While focusing, a pupil lays the right hand on the microscope's base. This part lies between the hand and the metal. Positions are in mm from the optical axis at bench level: x right, y back, z up.

- Lie on the base's deck, which rises from z 28 at y -59 to z 40 at y 68 and runs level to y 121.
- Follow the base's outline: side at x 70, ends at y -59 and 121, outer corners of 10 mm radius.
- Stay beside and below the base's raised middle, whose side is at about x 29.5 and whose top is about 14 mm above the deck.
- Locate in two holes through the deck: 4.8 mm at (48, -20) and 4.2 mm at (48, 94).
- Be held down by glue between its lower edge and the deck.
- Carry 10 N from a hand anywhere on top.
- Work at 5 to 40 °C, handled daily.
- 20,000 are needed a year.

A hand needs a smooth, rounded surface that doesn't feel cold, so this is an ABS moulding with its colour in the plastic. It is a shell open below, 10 mm high with 2 mm walls, and its upper edge is rounded to 2.8 mm.

The top spans about 36 mm. If a 20 mm wide strip takes the whole 10 N at its middle, the stress is (10 x 36/4)/(20 x 2²/6) = 7 MPa, far below what ABS bears, so there are no ribs.

The lower edge follows the deck's slope and its level part, and the mould parts along that line. Two tapered pegs, 4 mm at the root, reach 3 mm below the deck. The rear one has about 0.4 mm of play and sets the position. The front one has about 1 mm, which leaves room for ABS growing more than the metal over the 114 mm between them. Pegs this loose hold nothing down, so the 2 mm wide lower edge is glued to the deck, with a glue that stays elastic and gives way to the same growth.

CAD program (CadQuery, mm):

```python
"""Right rest."""

from math import radians, tan
import cadquery as cq

SHELL = 2
BASE_W, BASE_FRONT, BASE_REAR, BASE_R = 70, -59, 121, 10  # half width
SPINE_W = 30
REST_H = 10
DECK = [(-80, 26), (68, 40), (130, 40)]  # y, z
PEG_X, PEG_YS = 48, (-20, 94)


def rod(d, start, end, at=(0, 0), draft=0):
    """A cylinder along z, or a cone that narrows from start by draft."""
    end_r = d / 2 - abs(end - start) * tan(radians(draft))
    return (
        cq.Workplane("XZ", origin=(*at, 0))
        .polyline([(0, start), (d / 2, start), (end_r, end), (0, end)])
        .close()
        .revolve(360, (0, 0, 0), (0, 1, 0))
    )


def under(line, lift=0):
    """The room below a side line (y, z)."""
    points = [(line[0][0], 0), *[(y, z + lift) for y, z in line], (line[-1][0], 0)]
    return cq.Workplane("YZ").polyline(points).close().extrude(100, both=True)


def capped(solid, line, lift, r):
    """A solid cut off at a side line, with that edge rounded."""
    return (
        solid.intersect(under(line, lift))
        .faces()
        .filter(lambda f: f.normalAt().z > 0.9)
        .edges()
        .filter(lambda e: abs(e.Center().y - line[1][0]) > 0.01)  # not the crease
        .fillet(r)
    )


def rest_form(inset):
    left, right, front, rear = SPINE_W - 0.4 + inset, BASE_W - inset, BASE_FRONT + inset, BASE_REAR - inset
    plan = (
        cq.Sketch()
        .rect(right - left, rear - front)
        .vertices("<X")
        .fillet(3.5 - inset)
        .reset()
        .vertices(">X")
        .fillet(BASE_R - inset)
        .reset()
    )
    block = (
        cq.Workplane("XY", origin=((left + right) / 2, (front + rear) / 2, 26))
        .placeSketch(plan)
        .extrude(26, taper=1)
    )
    return capped(block, DECK, REST_H - inset, 2.8 - inset)


part = rest_form(0).cut(rest_form(SHELL)).cut(under(DECK))
for y in PEG_YS:
    z = min(DECK[1][1], DECK[0][1] + (y - DECK[0][0]) * (DECK[1][1] - DECK[0][1]) / (DECK[1][0] - DECK[0][0]))
    part = part.union(rod(4, z + REST_H - 1, z - 3, (PEG_X, y), 0.6))

result = part
```
